The leads of two motors rise through the turning waist of a robot and twist by up to 180° each way; they must be tied down before that twist reaches the plugs. On the flat roof beside the waist's axis are two M5 threads, 24 mm apart, 110 mm behind the axis. The leads, 15, 13.5 and twice 7 mm thick, come out of a tube 26 mm behind the axis, whose rim is 23 mm above the roof and reaches 60 mm from the axis. A cast boss round the tube, 21 mm high, reaches 88 mm from the axis. Grease plugs stand 40 mm to either side, 20 mm ahead of the threads, and must stay reachable. Allow for a 50 N drag on the leads. The yearly need is 300.

What's wanted is a post that holds a bundle upright, well above the tube's mouth, so that the leads can bend across to it. A single fold in 3 mm mild steel does that, laser-cut and painted, with no tool to pay for.

The upright is 44 mm wide and reaches 148 mm above the roof. Its front face stands 90 mm behind the axis, 2 mm clear of the boss. Two pairs of 5.5 mm holes, at 110 and 138 mm, take cable ties. Two ties 28 mm apart stop the bundle from pivoting, where one would let it tilt. The lower tie is 87 mm above the tube's rim.

A 50 N drag at the top tie bends the foot with about 50 × 135 = 6,750 N mm, or 102 MPa on a 44 x 3 mm section, under half the yield. The foot is no wider than the upright, so both grease plugs stay free.

CAD program (FreeCAD, mm):

```python
"""Turret lead bracket. The origin lies on the roof, 96 mm behind the waist's axis, where the bend starts; x points forward and z up."""

import math
import FreeCAD as App
import Part
from FreeCAD import Vector

CLEAR = {3: 3.4, 4: 4.5, 5: 5.5, 6: 6.6, 8: 9, 10: 11, 12: 13.5, 16: 17.5}

TURRET_BRACKET_SCREWS = [(-14, -12), (-14, 12)]


def folded(t, back, long, half):
    """A plate with a flange folded up square, at a radius of one thickness. The flange runs up from the end of the bend."""
    top = 2 * t + long
    s = math.sqrt(0.5)

    def at(x, z):
        return Vector(x, half, z)

    profile = Part.Wire([
        Part.LineSegment(at(back, 0), at(0, 0)).toShape(),
        Part.Arc(at(0, 0), at(2 * t * s, 2 * t * (1 - s)), at(2 * t, 2 * t)).toShape(),
        Part.LineSegment(at(2 * t, 2 * t), at(2 * t, top)).toShape(),
        Part.LineSegment(at(2 * t, top), at(t, top)).toShape(),
        Part.LineSegment(at(t, top), at(t, 2 * t)).toShape(),
        Part.Arc(at(t, 2 * t), at(t * s, 2 * t - t * s), at(0, t)).toShape(),
        Part.LineSegment(at(0, t), at(back, t)).toShape(),
        Part.LineSegment(at(back, t), at(back, 0)).toShape(),
    ])
    sheet = Part.Face(profile).extrude(Vector(0, -2 * half, 0))

    # round the free corners of the plate and of the flange
    corners = [e for e in sheet.Edges if abs(e.Length - t) < 1e-4 and abs(e.CenterOfMass.x - back) < 1e-4]
    sheet = sheet.makeFillet(5, corners)
    corners = [e for e in sheet.Edges if abs(e.Length - t) < 1e-4 and abs(e.CenterOfMass.z - top) < 1e-4]
    return sheet.makeFillet(4, corners)


LID_THICK = 3
LEAD_TIES = {"turret": (104, 132), "forearm": (20,)}  # up each bracket's flange


def lead_bracket(link, screws, half):
    """It takes the twist and the weight of a link's motor leads, which are tied to its flange through pairs of holes."""
    t = LID_THICK
    back = min(u for u, _ in screws) - 7
    sheet = folded(t, back, LEAD_TIES[link][-1] + 10, half)
    holes = [Part.makeCylinder(CLEAR[5] / 2, t, Vector(u, v, 0)) for u, v in screws]
    holes += [
        Part.makeCylinder(CLEAR[5] / 2, t, Vector(t, v, 2 * t + u), Vector(1, 0, 0))
        for u in LEAD_TIES[link] for v in (-14, 14)
    ]
    return sheet.cut(holes)


result = lead_bracket("turret", TURRET_BRACKET_SCREWS, 22)
Part.show(result)
```
